- Needed: 8,000 a year, for small outrunner motors that turn a quadcopter's propellers.
- Heights count from the lower face of the lower bearing.
- Two ball bearings, bore 1.5 mm, inner ring 2.3 mm outside; the upper one's top face is at 10.2 mm. The shaft must slide into both. The shields stand still: their bore is 2.5 mm and they lie 0.1 mm below the bearing's faces. The outer rings' bore is 3.3 mm.
- Rotor hub: 2.0 mm bore with a 0.1 mm chamfer at its lower end, from 11.3 to 13.5 mm, pressed on from above against a stop.
- Propeller: bore 1.48 mm, centred on the shaft for 3 mm above the hub.
- Below the lower bearing: a 0.2 mm shim and an E-clip for a 1.2 mm groove, 0.3 mm thick.
- Loads: 2.3 N upward; sideways knocks in crashes. Damp grass at times.

The shaft needs two thicker steps in the middle of a thin pin. Heading them on wire wastes far less steel than turning 2.7 mm bar down to 1.5 mm. Stainless 420 can be hardened against bending and stands damp grass. The clip's groove is turned before hardening, and grinding finishes the fits.

The journal is 1.49 mm, 0.01 mm under the bearings' bore. A 2.7 mm flange from 10.2 to 11.3 mm rests on the upper inner ring and stops the hub. It must be wider than the hub's chamfered mouth of 2.2 mm, and 2.7 mm leaves a contact ring 0.25 mm wide. It overhangs the inner ring by 0.2 mm all round, but runs 0.1 mm above the shield and stays 0.3 mm inside the outer ring. The collar above it is 2.02 mm, a 0.02 mm press.

The tip is 1.5 mm and ends 3 mm above the hub. At the 1.2 mm groove the pull gives only 2 MPa (2.3 N / 1.13 mm²). Chamfers of 0.1 mm lead the ends in.

CAD program (FreeCAD, mm):

```python
"""Shaft."""

import FreeCAD as App
import Part
from FreeCAD import Vector

TUBE_TOP = 10.2
BEARING_BORE = 1.5
LEAD_IN = 0.1
BELL_TOP = 13.5
SHAFT_PRESS = 0.02
SHAFT_PLAY = 0.01
BELL_UNDER = 11.3
PROP_SHAFT = 1.5
SHAFT_TIP, SHAFT_END = 16.5, -1.3
COLLAR_D = 2  # the shaft's seat in the bell is as large as the smallest reamer
FLANGE_D = 2.7  # the bell is pressed down to it, and it stands on the upper bearing's inner ring
SHIM_T = 0.2
CLIP_GROOVE = 1.2
CLIP_T = 0.3
CLIP_PLAY = 0.1
GROOVE_W, CLIP_Z = 0.5, -SHIM_T - CLIP_T - CLIP_PLAY  # the groove is as wide as the thinnest blade

journal, flange, collar, tip, groove = (BEARING_BORE - SHAFT_PLAY) / 2, FLANGE_D / 2, (COLLAR_D + SHAFT_PRESS) / 2, PROP_SHAFT / 2, CLIP_GROOVE / 2
points = [(0, SHAFT_END), (journal - LEAD_IN, SHAFT_END), (journal, SHAFT_END + LEAD_IN), (journal, CLIP_Z), (groove, CLIP_Z), (groove, CLIP_Z + GROOVE_W), (journal, CLIP_Z + GROOVE_W),
          (journal, TUBE_TOP), (flange, TUBE_TOP), (flange, BELL_UNDER), (collar, BELL_UNDER), (collar, BELL_TOP - 2 * LEAD_IN), (collar - LEAD_IN, BELL_TOP), (tip, BELL_TOP),
          (tip, SHAFT_TIP - LEAD_IN), (tip - LEAD_IN, SHAFT_TIP), (0, SHAFT_TIP)]
profile = Part.Face(Part.makePolygon([Vector(x, 0, z) for x, z in points + points[:1]]))
shaft = profile.revolve(Vector(0, 0, 0), Vector(0, 0, 1), 360)

result = shaft
Part.show(result)
```
